Needed: 40 a year of a part that joins a lift-off body to the deck of a small robot, one in each lower corner of the body. Datum: the inside corner of two upright walls, at deck level.

- Walls: 2 mm card, at right angles.
- Below: a pair of hook-and-loop pads, 16 × 16 mm and together 3 mm high, centred 12 mm from both walls. The part must cover the upper pad.
- Openings: one wall may have a notch that starts 29 mm from the corner, or a window that starts 27 mm above the deck. Keep clear of both.
- Load: a pull of 5 N straight down on the pad when a child snatches the robot up, and the pull of parting the pads each time the cells are changed.
- Indoors, dry. It should add next to no weight.

The danger is peeling: a flat tab glued by its edge would tear off the wall when the pads part. I therefore turn the pull into shear. A laser-cut piece of 2 mm card makes a level shelf, and two flaps fold up 90 degrees to lie flat on both walls.

The shelf reaches 26 mm from each wall, past the pad's far edge at 20 mm, and its free corner is clipped by 10 mm. Each flap is 21 mm wide with about 17 mm of flat height, some 360 mm² of glue. At 5 N over both flaps the shear is 0.007 MPa.

The folds have a 2 mm inner radius. Bent as the laser leaves it, the card would have to stretch by a third on the outside and would crack there, so each fold is creased with a blunt wheel first. The pattern is cut away at the corner, so the two flaps do not collide there. On its pads the part ends 24.3 mm above the deck, under the window, and 3 mm short of the notch.

The part in build123d (millimetres):

```python
"""Box flange."""

import math
from functools import cache
from build123d import *

CARD = 2
FLANGE, FLANGE_CLIP, FLANGE_FLAP, FLANGE_R = 26, 10, 18, 2  # a shelf in each corner, glued to both walls by its flaps
STITCH = (2.4, 0.6, 0.2)
STITCH_PITCH = 3.2
DOWN = (Align.CENTER, Align.CENTER, Align.MAX)


def fold_width(angle, radius, thickness):
    """The width of pattern that a fold takes up; the middle layer keeps its length."""
    return math.radians(abs(angle)) * (radius + thickness / 2)


def fold_frame(fold, thickness):
    """x runs along the fold's near border, y across the fold."""
    start, end, angle, radius = fold
    return Plane(start, x_dir=Vector(end) - Vector(start), z_dir=(0, 0, 1)).location * Location((0, -fold_width(angle, radius, thickness) / 2))


def fold_line(fold, thickness, share):
    """The line of the pattern that lies this share of the way across the fold."""
    start, end, angle, radius = fold
    across = share * fold_width(angle, radius, thickness)
    return fold_frame(fold, thickness) * Edge.make_line((0, across), (math.dist(start, end), across))


def fold_turn(fold, thickness, share):
    """The move that takes that line to its folded place."""
    *_, angle, radius = fold
    frame, axis = fold_frame(fold, thickness), thickness + radius if angle > 0 else -radius
    return frame * Location((0, 0, axis), (share * angle, 0, 0)) * Location((0, -share * fold_width(angle, radius, thickness), -axis)) * frame.inverse()


def stitching(seam):
    """The places of the stitches along a line."""
    count = round(seam.length / STITCH_PITCH)
    return [Plane(seam @ (k / count), x_dir=seam % (k / count), z_dir=(0, 0, 1)).location for k in range(count + 1)]


def folded(pattern, thickness, base, folds, seam=None):
    """The flat at the base point stays; what lies left of a fold's line turns up by its angle. Stitches follow the seam's line."""
    with BuildSketch(mode=Mode.PRIVATE) as flats:
        add(pattern)
        for fold in folds:
            near, far = fold_line(fold, thickness, 0), fold_line(fold, thickness, 1)
            Polygon(near @ 0, near @ 1, far @ 1, far @ 0, align=None, mode=Mode.SUBTRACT)
    placed = [(min(flats.faces(), key=lambda flat: flat.distance_to(base)), Location())]
    with BuildPart() as sheet:
        for flat, place in placed:
            extrude(place * flat, amount=thickness, dir=place.z_axis.direction)
            for fold in [fold for fold in folds if flat.distance_to(fold_line(fold, thickness, 0)) < 0.001]:
                steps = 3 + round(abs(fold[2]) / 20)
                cuts = [Face.extrude((pattern & fold_line(fold, thickness, k / steps)).edge(), (0, 0, thickness)) for k in range(steps + 1)]
                loft([place * fold_turn(fold, thickness, k / steps) * cut for k, cut in enumerate(cuts)])
                placed.append((min(flats.faces(), key=lambda flat: flat.distance_to(fold_line(fold, thickness, 1))), place * fold_turn(fold, thickness, 1)))
        if seam:
            stitches = [(stitch.position, stitch) for stitch in stitching(Edge.make_line(*seam))]
            with Locations(*[place * stitch for flat, place in placed for at, stitch in stitches if flat.is_inside(at) and flat.outer_wire().distance_to(at) > STITCH[0] / 2]), Locations((0, 0, thickness)):
                Box(*STITCH, align=DOWN, mode=Mode.SUBTRACT)
    return sheet.part


def outline_of(points):
    with BuildSketch(mode=Mode.PRIVATE) as pattern:
        Polygon(*points, align=None)
    return pattern.sketch


FLANGE_ROOT = FLANGE_R + CARD
FLANGE_CREASE = FLANGE_ROOT - fold_width(90, FLANGE_R, CARD) / 2
FLANGE_BASE, FLANGE_FOLDS = (FLANGE / 2, FLANGE / 2), [((FLANGE + 1, FLANGE_CREASE), (FLANGE_ROOT + 0.5, FLANGE_CREASE), 90, FLANGE_R), ((FLANGE_CREASE, FLANGE_ROOT + 0.5), (FLANGE_CREASE, FLANGE + 1), 90, FLANGE_R)]


def flange_pattern():
    half = [(FLANGE_ROOT + 1, FLANGE_ROOT + 0.5), (FLANGE_ROOT + 1, -FLANGE_FLAP), (FLANGE, -FLANGE_FLAP), (FLANGE, FLANGE - FLANGE_CLIP)]
    return outline_of([*half, *[(y, x) for x, y in half[::-1]]])


@cache
def make_box_flange():
    """The origin lies in the corner of the two walls, on top of the upper pad, 3 mm above the deck; the flaps rise toward +z. The pad's pull goes into both walls as shear."""
    return folded(flange_pattern(), CARD, FLANGE_BASE, FLANGE_FOLDS)


result = make_box_flange()
```
